Closes the outer end of the reducer that bends a robot's wrist. Heights are outward from the machined face of the wrist head, a ring of 174 mm.

- The reducer's flange lies on that face: 162 mm across, 14 mm thick. It turns with the head.
- Sixteen M6 screws on a 147 mm circle pass through cap and flange into the head.
- The flange's outer face has an O-ring groove between 131 and 138 mm diameter.
- In the middle the reducer's other half, 116 mm across, stands up to 19 mm. It turns relative to the cap and may not touch it.
- Grease is pumped in on the axis through an M10x1 nipple.
- IP54. The wrist gets knocked against fixtures.
- It hangs at the far end of the arm, so weight counts.
- 300 pieces a year.

All its features are round about one axis, so it is a turned piece, in 6061-T6 for low weight. At 300 a year a casting mould would save little.

Inside, a 122 mm recess up to 22 mm leaves 3 mm round the turning half and 3 mm over it. Outside that recess a flat ring presses on the flange and covers the O-ring groove. It is 6 mm thick under the screw heads.

A skirt with a 162.2 mm bore drops over the flange, centres the cap and shields the flange's edge from knocks. It ends 0.5 mm short of the head, so the screws load the O-ring face and not the skirt.

The dome is 134 mm across, which leaves room for the screw heads beside it, with walls of 5 to 6 mm. For the nipple, 5 mm of thread would be short, so a 30 mm boss in the middle brings it to 9.

CAD program (CadQuery, mm):

```python
"""Bend cap. z points outward along its axis, and the machined face of the wrist head lies at z = 89."""

import cadquery as cq

CLEAR = {3: 3.4, 4: 4.5, 5: 5.5, 6: 6.6, 8: 9, 10: 11, 12: 13.5, 16: 17.5, 20: 22}

RING_R = 87
RING_Y = (50, 89)
CAP_SEAT_Y, CAP_BOSS_Y = 109, 120

start = RING_Y[1] + 0.5
edge = 1  # chamfer on the outside and at the mouth

# The half section (radius, z)
section = [
    (RING_R - edge, start),
    (RING_R, start + edge),
    (RING_R, CAP_SEAT_Y - edge),
    (RING_R - edge, CAP_SEAT_Y),
    (134 / 2, CAP_SEAT_Y),
    (134 / 2, 116 - edge),
    (134 / 2 - edge, 116),
    (30 / 2, 116),
    (30 / 2, CAP_BOSS_Y - edge),
    (30 / 2 - edge, CAP_BOSS_Y),
    (0, CAP_BOSS_Y),
    (0, 111),
    (122 / 2, 111),
    (122 / 2, 103),
    (162.2 / 2, 103),
    (162.2 / 2, start + edge),
    (162.2 / 2 + edge, start),
]
blank = cq.Workplane("XZ").polyline(section).close().revolve(360, (0, 0), (0, 1))

# Screw holes
part = (
    blank.copyWorkplane(cq.Workplane("XY", origin=(0, 0, CAP_SEAT_Y)))
    .polarArray(147 / 2, 11.25, 360, 16)
    .hole(CLEAR[6])
)

# Grease inlet, an M10x1 port
result = (
    part.copyWorkplane(cq.Workplane("XY", origin=(0, 0, CAP_BOSS_Y)))
    .pushPoints([(0, 0)])
    .hole(10, 12)
)
```
